At a serving robot's left hand this piece carries the ends of two trays, up to 60 N from each, in a restaurant where it is wiped daily; 200 a year. Sizes run left from the robot's middle plane, forward from its body axis and up from the hand bar's top face: the bar has M5 threads at (155.3, 287.6) and (146.3, 338.8) and may stray 2.5 mm; two upper cross bars lie over it with M5 at (180, 385) and (128, 246), and two lower ones, undersides at -212, with M5 at (180, 396) and (180, 284). The lower tray reaches 195 left; outside it sits a touch switch, 86 square, centred 300 forward at -52, turned 20 degrees, on M4 screws 60 apart, and a range sensor hangs at (162, 413) on M3 screws 24 apart; each has a 3 mm cord.

Two levels joined past the end of a tray make a C. One aluminium sheet, 3 mm thick, laser cut and bent twice, does it without welds and won't rust if its coating chips.

The strap's inner face stands at 196 mm, 1 mm outside the tray. It is 62 mm wide and slants by 20 degrees, in line with the switch. The upper flange reaches in to 120 mm, over the hand bar; the lower one stops at 162.

If the lower cross bars bear on that flange's inner edge, 60 N × 35.5 mm = 2.1 N m bends the strap. At its weakest, across two 8 mm cord holes, 46 mm is left: 69 mm³ and 31 MPa.

The holes for the hand bar and the cross bars are slots with 5 mm of travel, across at the hand and fore and aft at the cross bars, which takes up the arm's stray. Two 3 mm holes hold a tie for the cord.

CAD program (CadQuery, mm):

```python
"""Left hanger. Left is +x and forward -y; z = 0 is the floor, so the hand bar's top face lies at z = 970."""

import math
import cadquery as cq

ARM_X = 206
TOE_IN = 10
HANGER_T, HANGER_X, HANGER_W, HANGER_SLANT, HANGER_BAND = 3, 196, 62, 20, 20
HANGER_TOP, HANGER_FOOT = (973, 120, (-424, -232)), (755, 162, (-412, -254))  # outer z, inner x, span in y
BEARER_SCREW_X = (180, 128)
BEARER_Y = ((-385, -246), (-396, -284))
HANGER_PLAY = 5  # slots take up the scatter of the welded arms: across at the hands, fore and aft at the bearers
TOUCH_AT = (-300, 918)
TOUCH_SCREWS = 60
GRIP_HOLE, GRIP_AT = (8, 7.3), ((-6, 4), (-20, 4))  # strain relief bushings: hole and its flats; back from and up the strap's middle, for the arm's cord and the sensor's
CORD_TIE_AT = (177, -371)
CORD_TIE_HOLE = 3
IR_AT = (162, -413)
IR_SCREWS = 24
TRAY_BAR_Y = -318
TRAY_BAR_SCREWS = 52
CLEARANCE = {3: 3.4, 4: 4.5, 5: 5.5, 6: 6.6, 8: 9}


def bent(foot_x, foot, outer, top, top_x, t):
    """The section of the bent sheet in x, z, with an inner bend radius of t."""
    return (
        cq.Workplane("XZ", origin=(0, HANGER_FOOT[2][0], 0))
        .moveTo(foot_x, foot)
        .lineTo(outer - 2 * t, foot)
        .tangentArcPoint((2 * t, 2 * t))
        .lineTo(outer, top - 2 * t)
        .tangentArcPoint((-2 * t, 2 * t))
        .lineTo(top_x, top)
        .lineTo(top_x, top - t)
        .lineTo(outer - 2 * t, top - t)
        .tangentArcPoint((t, -t))
        .lineTo(outer - t, foot + 2 * t)
        .tangentArcPoint((-t, -t))
        .lineTo(foot_x, foot + t)
        .close()
    )


def rounded(points, x0, x1):
    """The prism along x of an outline through corners (y, z, radius)."""
    prism = cq.Workplane("YZ", origin=(x0, 0, 0)).polyline([p[:2] for p in points]).close().extrude(x1 - x0)
    for y, z, radius in points:
        if radius:
            corner = cq.selectors.NearestToPointSelector(((x0 + x1) / 2, y, z))
            prism = prism.edges(corner).fillet(radius)
    return prism


def hand_screws():
    toe_in = math.radians(TOE_IN)
    along = [TRAY_BAR_Y + way * TRAY_BAR_SCREWS / 2 for way in (1, -1)]
    return [(ARM_X + y * math.sin(toe_in), y * math.cos(toe_in)) for y in along]


def on_strap(back, up):
    """y, z on a hanger's strap, measured across and along it from the middle of the touch switch."""
    slant = math.radians(HANGER_SLANT)
    return (
        TOUCH_AT[0] + back * math.cos(slant) + up * math.sin(slant),
        TOUCH_AT[1] - back * math.sin(slant) + up * math.cos(slant),
    )


def cord_tie_holes():
    return [(CORD_TIE_AT[0], CORD_TIE_AT[1] + way * CORD_TIE_HOLE) for way in (1, -1)]


def bearer_screws(level):
    """x, y of the left screws of the upper (0) or lower (1) tray's two bearers."""
    (outer, inner), (front, rear) = BEARER_SCREW_X, BEARER_Y[level]
    return [(outer, front), (outer if level else inner, rear)]


def ir_screws():
    return [(IR_AT[0] + way * IR_SCREWS / 2, IR_AT[1]) for way in (1, -1)]


def make_left_hanger():
    (top, top_x, top_y), (foot, foot_x, foot_y), outer, t = HANGER_TOP, HANGER_FOOT, HANGER_X + HANGER_T, HANGER_T
    slant = math.radians(HANGER_SLANT)
    strap = lambda z, way: (TOUCH_AT[0] + (z - TOUCH_AT[1]) * math.tan(slant) + way * HANGER_W / 2 / math.cos(slant), z, 14)
    high, low = top - HANGER_BAND, foot + HANGER_BAND
    side_view = rounded(
        [(top_y[0], top + 1, 0), (top_y[0], high, 6), strap(high, -1), strap(low, -1), (foot_y[0], low, 6), (foot_y[0], foot - 1, 0),
         (foot_y[1], foot - 1, 0), (foot_y[1], low, 6), strap(low, 1), strap(high, 1), (top_y[1], high, 6), (top_y[1], top + 1, 0)],
        top_x - 1,
        outer + 1,
    )
    part = (
        bent(foot_x, foot, outer, top, top_x, t)
        .extrude(foot_y[0] - top_y[1])
        .intersect(side_view)
        .edges("|Z")
        .filter(lambda e: e.Center().x < foot_x + 1)
        .fillet(5)
    )

    slot = HANGER_PLAY + CLEARANCE[5]
    part = (
        part.copyWorkplane(cq.Workplane("XY", origin=(0, 0, top)))
        .pushPoints(hand_screws())
        .slot2D(slot, CLEARANCE[5])
        .cutBlind(-t)
        .pushPoints(bearer_screws(0))
        .slot2D(slot, CLEARANCE[5], 90)
        .cutBlind(-t)
        .pushPoints(ir_screws())
        .circle(CLEARANCE[3] / 2)
        .cutBlind(-t)
        .pushPoints(cord_tie_holes())
        .circle(CORD_TIE_HOLE / 2)
        .cutBlind(-t)
    )
    part = (
        part.copyWorkplane(cq.Workplane("XY", origin=(0, 0, foot + t)))
        .pushPoints(bearer_screws(1))
        .slot2D(slot, CLEARANCE[5], 90)
        .cutBlind(-t)
    )
    part = (
        part.copyWorkplane(cq.Workplane("YZ", origin=(outer, 0, 0)))
        .pushPoints([on_strap(0, way * TOUCH_SCREWS / 2) for way in (1, -1)])
        .circle(CLEARANCE[4] / 2)
        .cutBlind(-t)
    )

    d, flats = GRIP_HOLE
    for spot in GRIP_AT:
        origin = (HANGER_X, *on_strap(*spot))
        between_flats = cq.Workplane("YZ", origin=origin).rect(2 * d, flats).extrude(t)
        part = part.cut(cq.Workplane("YZ", origin=origin).circle(d / 2).extrude(t).intersect(between_flats))
    return part


result = make_left_hanger()
```
